- Job: the trim along the top of a small camera drone's body. It carries no load but handling, and it is the first thing a buyer sees.
- Datum: the flat seat on the body, at the craft's centre; y runs along the seat to the tail, z square to it.
- The seat falls 8.5° toward the tail. Its flat is about 20 mm wide at the front and 23 at the centre, and ends at y 24.4.
- At the front stands an upright nose plate, its back 34 mm from the craft's centre. Its crown rises about 5 mm above the seat.
- Two 1.7 mm tapping screws come up through the seat at y -19 and y 10, and reach 3.7 mm above it.
- The video link's Wi-Fi aerial, a 2.4 GHz wire, lies inside the body 3 to 4 mm under the seat, from about y -20 to y 6.
- No fastener may show.
- Indoor and garden use; as light as is practical.
- 60,000 a year.

Since it is only trim, a thin ABS moulding with metallic paint is enough. The paint must get its lustre from mica, not from metal flake, which could detune or weaken the Wi-Fi aerial under the cowl. The wall is about 1.1 mm.

It is 20 mm wide and 5.4 mm high, which just fills the seat at its narrow front end. Toward the tail it tapers down to half a millimetre at y 23.8, just short of the seat's end. The front is left open and cut upright, 8.5° off square to the seat, so that it meets the nose plate, which closes it.

Two 3.6 mm bosses hang from the roof over the screws. Their holes are 1.3 mm across and 4.45 mm deep, so a screw that reaches 3.7 mm doesn't bottom, and about 0.9 mm of roof remains over the hole.

The model, in CadQuery:

```python
"""Cowl."""

import math
import cadquery as cq

DRAFT = math.tan(math.radians(0.7))
PILOT = 1.3
BOSS = 3.6
KEEL_END = 34
SEAT_Z, SEAT_SLOPE = 31.2, 8.5  # the cowl's seat at y = 0, and its fall toward the tail
COWL_ROWS = [(-36, 10, 5.4), (-10, 10, 5.45), (8, 10, 5.45), (14, 9.7, 5.2), (18, 8.6, 4.6), (21, 6.5, 3.5), (23, 3.6, 2), (23.8, 0.9, 0.5)]  # y, half width, height
COWL_SCREWS = (-19, 10)
SKIN = 1


def both_sides(points):
    """A closed outline from its half at +x."""
    return [*points, *[(-x, y) for x, y in reversed(points)]]


def post(x, y, d, end, root):
    """A drafted boss or core pin, d across at its free end."""
    high = abs(root - end)
    return cq.Workplane(obj=cq.Solid.makeCone(d / 2, d / 2 + high * DRAFT, high, cq.Vector(x, y, end), cq.Vector(0, 0, root - end)))


def turned(points, x=0, y=0):
    """A body of revolution about an upright axis, from (radius, z) points."""
    return cq.Workplane("XZ", origin=(x, y, 0)).polyline(points).close().revolve(360, (0, 0), (0, 1))


def pilot(x, y, d, mouth, floor):
    """A blind hole for a tapping screw or a pressed part, with its lead-in."""
    way = math.copysign(1, floor - mouth)
    return turned([(0, mouth - way), (d / 2 + 0.3, mouth - way), (d / 2 + 0.3, mouth), (d / 2, mouth + 0.3 * way), (d / 2, floor), (0, floor)], x, y)


def even(rows, count):
    """Rows at even steps on curves through the given ones that never overshoot them."""
    steps = [math.hypot(b[0] - a[0], max(abs(v - u) for u, v in zip(a[1:], b[1:]))) for a, b in zip(rows, rows[1:])]
    rates = [[(v - u) / h for u, v in zip(a, b)] for a, b, h in zip(rows, rows[1:], steps)]
    slopes = [rates[0], *([2 * p * q / (p + q) if p * q > 0 else 0 for p, q in zip(a, b)] for a, b in zip(rates, rates[1:])), rates[-1]]
    out = []
    for i in range(count):
        s, k = i * sum(steps) / (count - 1), 0
        while k < len(steps) - 1 and s > steps[k]:
            s, k = s - steps[k], k + 1
        t, h = s / steps[k], steps[k]
        out.append([(1 + 2 * t) * (1 - t) ** 2 * a + t * (1 - t) ** 2 * h * p + t * t * (3 - 2 * t) * b + t * t * (t - 1) * h * q
                    for a, b, p, q in zip(rows[k], rows[k + 1], slopes[k], slopes[k + 1])])
    return out


def arch(poles):
    """A smooth section guided by its eight poles and closed by a straight line."""
    a, b, c, d, e, f, g, h = [cq.Vector(*pole) for pole in poles]
    # where the cubic B-spline of these poles passes its knots
    knots = [
        a,
        (b * 3 + c * 7 + d * 2) * (1 / 12),
        (c + d * 4 + e) * (1 / 6),
        (d + e * 4 + f) * (1 / 6),
        (e * 2 + f * 7 + g * 3) * (1 / 12),
        h,
    ]
    curve = cq.Edge.makeSpline(knots, tangents=[(b - a) * 3, (h - g) * 3], parameters=[0, 1, 2, 3, 4, 5], scale=False)
    return cq.Wire.assembleEdges([curve, cq.Edge.makeLine(h, a)])


SEAT = cq.Location((0, 0, SEAT_Z), (-SEAT_SLOPE, 0, 0))


def cowl_skin(wall=0):
    rows = COWL_ROWS if not wall else [(y - wall * (max(y - 8, 0) / 15 + (y < -30)), half - 1.1 * wall, high - 1.1 * wall) for y, half, high in COWL_ROWS[:-1]]
    sections = []
    for y, half, high in even(rows, 26):
        side = [(half * 1.01, -0.6 - wall), (half, 0.25 * high), (0.78 * half, 0.8 * high), (0.3 * half, high)]
        sections.append(arch([(x, y, z) for x, z in both_sides(side)]))
    return cq.Workplane(obj=cq.Solid.makeLoft(sections))


COWL_FRONT = cq.Plane(SEAT.inverse * cq.Location(cq.Plane.named("XZ", origin=(0, -(KEEL_END - 0.1), 0))))

hollow = cowl_skin(SKIN)
for y in COWL_SCREWS:
    hollow = hollow.cut(post(0, y, BOSS, -3, 7))

cowl = (
    cowl_skin()
    .cut(hollow)
    .intersect(cq.Workplane("XY").box(100, 100, 20, centered=(True, True, False)))
    .cut(cq.Workplane(COWL_FRONT).rect(100, 100).extrude(20))
)
for y in COWL_SCREWS:
    cowl = cowl.cut(pilot(0, y, PILOT, 0, 4.45))

result = cowl
```
